Where a cross-rod meets a hoop of a rolling cage, something must hold the two together. Datum: the hoop rod's centre line at that place, with y along the cage's axis into the cage and z outward.

- Hoop: 2.2 mm carbon rod, centre line at 159 mm radius, already closed when this part is fitted.
- Cross-rod: 1.5 mm carbon, along y, axis at z −3.8, its end at y −1.7.
- The cage rolls on the hoop, so nothing may reach the rod's outer surface at z 1.1.
- In fast spin the cross-rod pushes outward with up to 14 N.
- Both rods are glued.
- Fifty a year, for dry outdoor use.

Since the hoop is closed, the part can't be threaded on; it has to come from inside. I make it a trough that follows the hoop's curve for 27 mm. Its 2.4 mm groove takes the rod with room for glue, and its lips end 0.3 mm past the rod's middle, 0.8 mm short of the rolling surface.

The cross-rod's outward push presses the trough on to the rod instead of peeling it off: 14 N over 27 × 2.2 mm is about 0.24 MPa. The trough's round is set 0.6 mm inward, which leaves 1.6 mm of floor under the groove.

A 5.4 mm boss carries the cross-rod in a blind hole, 1.7 mm wide and 6 mm deep, with a small lead-in. Its outer end is rounded.

Fifty a year suits powder printing in PA12. The hoop's plane lies flat in the printer, so the trough bends along its layers. The hole is drilled afterwards.

CAD program (CadQuery, mm):

```python
"""Rung node."""

import math
import cadquery as cq

GLUE = 0.2  # every printed socket is drilled this much wider than its rod
LEAD_IN, DRILL_POINT = 0.3, 118
SOCKET_DEPTH = 6
RING_R = 159
RING_ROD = 2.2
NODE_D = 4.4
NODE_L = 27
NODE_DROP, NODE_LIP = 0.6, 0.3  # a node is a trough inside the ring, whose lips end just past the rod's middle: the cage rolls on the bare rods
RUNG_R, RUNG_ROD = 155.2, 1.5
BOSS_D, BOSS_OUT, BOSS_IN = 5.4, 3, 4.3  # the rung's boss, outward and inward of the ring


def drilled(mouth, d, depth):
    """A drilled hole with its lead-in, and the drill's point beyond its depth."""
    point = d / 2 / math.tan(math.radians(DRILL_POINT / 2))
    return (
        cq.Workplane("YZ", origin=mouth)
        .polyline([
            (0, 0),
            (0, d / 2 + LEAD_IN),
            (-LEAD_IN, d / 2),
            (-depth, d / 2),
            (-depth - point, 0),
        ])
        .close()
        .revolve(360, (0, 0), (1, 0))
    )


CAGE_AXIS = (0, -RING_R), (1, -RING_R)  # as a ring section sees it: a node's origin lies on the ring rod's centre line, and +y points into the cage


def ring_section(angle):
    """The plane across the ring's rod, this many degrees along it: x points into the cage, y away from its axis."""
    a = math.radians(angle)
    return cq.Plane(
        origin=(RING_R * math.sin(a), 0, RING_R * (math.cos(a) - 1)),
        xDir=(0, 1, 0),
        normal=(math.cos(a), 0, -math.sin(a)),
    )


d = NODE_D
drop = NODE_DROP
length = NODE_L
seats = RING_ROD

arc, groove = math.degrees(length / RING_R), seats + GLUE
lip = math.sqrt((d / 2) ** 2 - (NODE_LIP + drop) ** 2)
rung_mouth = (0, BOSS_IN, RUNG_R - RING_R)

boss = (
    cq.Workplane("XZ", origin=rung_mouth)
    .circle(BOSS_D / 2)
    .extrude(BOSS_IN + BOSS_OUT)
    .faces("<Y")
    .edges()
    .fillet(0.6)
)
trough = (
    cq.Workplane(ring_section(-arc / 2))
    .moveTo(-lip, NODE_LIP)
    .threePointArc((0, -drop - d / 2), (lip, NODE_LIP))
    .close()
    .revolve(arc, *CAGE_AXIS)
)
ring_groove = (
    cq.Workplane(ring_section(-arc))
    .center(0, groove)
    .slot2D(3 * groove, groove, 90)
    .revolve(2 * arc, (0, -RING_R - groove), (1, -RING_R - groove))
)
node = (
    boss.union(trough)
    .cut(ring_groove)
    .cut(drilled(rung_mouth, RUNG_ROD + GLUE, SOCKET_DEPTH))
)

result = node
```
